When a loaded cargo box is slid under a drone, its runners are hard to see. Design a guide for the front end of each rail, to catch a runner up to 5 mm off to either side. The person lifts 11 kg and pushes with about 40 N.

Datum: the rail's front end; x across from the runner's stem, z down from the flat belly above.

- Rail outside: x −11.3 to 8.3, 14 mm deep. Inside: x −9.8 to 6.8. A rib in its roof reaches 5 mm down; its lips' upper faces lie 11.6 mm down, with a 7 mm slot between them.
- Runner: T-shaped, head x −9 to 6 and 6 mm thick, stem 6 mm wide, going down to the box.

There is free room for 24 mm in front of the rail; there a bulkhead reaches 1 mm below the belly. The belly's skin ends 12 mm in front of the rail, and from there on the deck lies 1.5 mm higher. Two per aircraft; 200 a year.

The opening has to narrow in two directions onto a lopsided T, which is easy to print and hard to machine. PA12 also slides well and does not scratch the runner.

The funnel reaches 22 mm in front of the rail. Over that length each side opens by 5 mm, a slope of about 13°, gentle enough to steer the runner with a hand's push. With the rail's own 0.8 mm of side play, the mouth has room for the head 5.8 mm off line. The slot for the stem opens by the same 5 mm a side; it has 0.5 mm of play, so it sets the limit at 5.5 mm. The floor drops 5 mm and the roof rises 3.5 mm, so a box held slightly low or high still enters.

At the back, a pocket 8 mm long slips over the rail with 0.2 mm for glue. Inside, the passage matches the rail's lips and rib, so the runner meets no step. Walls are at least 1.5 mm. The top is flat and lies against the belly as far as the skin reaches; its front 10 mm stands free, 1.5 mm under the deck.

The part in CadQuery (millimetres):

```python
"""Rail funnel. Grips the front end of a rail, which lies at y = 0. The belly is at z = 0 and z points up, so depths are negative."""

import cadquery as cq

BOND_PLAY = 0.2
SLIDE_H = 14
SLIDE_WALL = 1.5
SLIDE_RIB = (8, 5)
SLIDE_LIP_T = 2.4
FUNNEL_L, FUNNEL_FLARE, FUNNEL_GRIP = 22, 5, 8  # flared mouth of a rail
RUNNER_WINGS = (-9, 6)
RUNNER_STEM_W = 6
SLIDE_PLAY = 0.5
HEAD_PLAY = 0.8
SLIDE_LEFT, SLIDE_RIGHT = RUNNER_WINGS[0] - HEAD_PLAY, RUNNER_WINGS[1] + HEAD_PLAY  # the room in a rail
SLIDE_THROAT, SLIDE_LIP_Z = RUNNER_STEM_W / 2 + SLIDE_PLAY, SLIDE_LIP_T - SLIDE_H


def duct(left, right, low, high, flare, rise, end):
    sections = []
    for y, spread, top in ((-FUNNEL_L, flare, high + rise), (0, 0, high), (end, 0, high)):
        points = [
            (left - spread, y, low - spread),
            (right + spread, y, low - spread),
            (right + spread, y, top),
            (left - spread, y, top),
        ]
        sections.append(cq.Wire.makePolygon([cq.Vector(*p) for p in points], close=True))
    return cq.Workplane(obj=cq.Solid.makeLoft(sections, True))


grip = SLIDE_WALL + BOND_PLAY
funnel = (
    duct(SLIDE_LEFT - grip - SLIDE_WALL, SLIDE_RIGHT + grip + SLIDE_WALL, -SLIDE_H - grip, 0, FUNNEL_FLARE - grip, 0, FUNNEL_GRIP)
    .cut(duct(SLIDE_LEFT, SLIDE_RIGHT, SLIDE_LIP_Z, -SLIDE_RIB[1], FUNNEL_FLARE, SLIDE_RIB[1] - SLIDE_WALL, FUNNEL_GRIP))
    .cut(duct(-SLIDE_THROAT, SLIDE_THROAT, -2 * SLIDE_H, -SLIDE_RIB[1] - 1, FUNNEL_FLARE, 0, FUNNEL_GRIP))
    .cut(
        cq.Workplane("XY", origin=(SLIDE_LEFT - grip, 0, -SLIDE_H - BOND_PLAY))
        .box(SLIDE_RIGHT - SLIDE_LEFT + 2 * grip, FUNNEL_GRIP, SLIDE_H + BOND_PLAY, centered=False)
    )
)

result = funnel
```
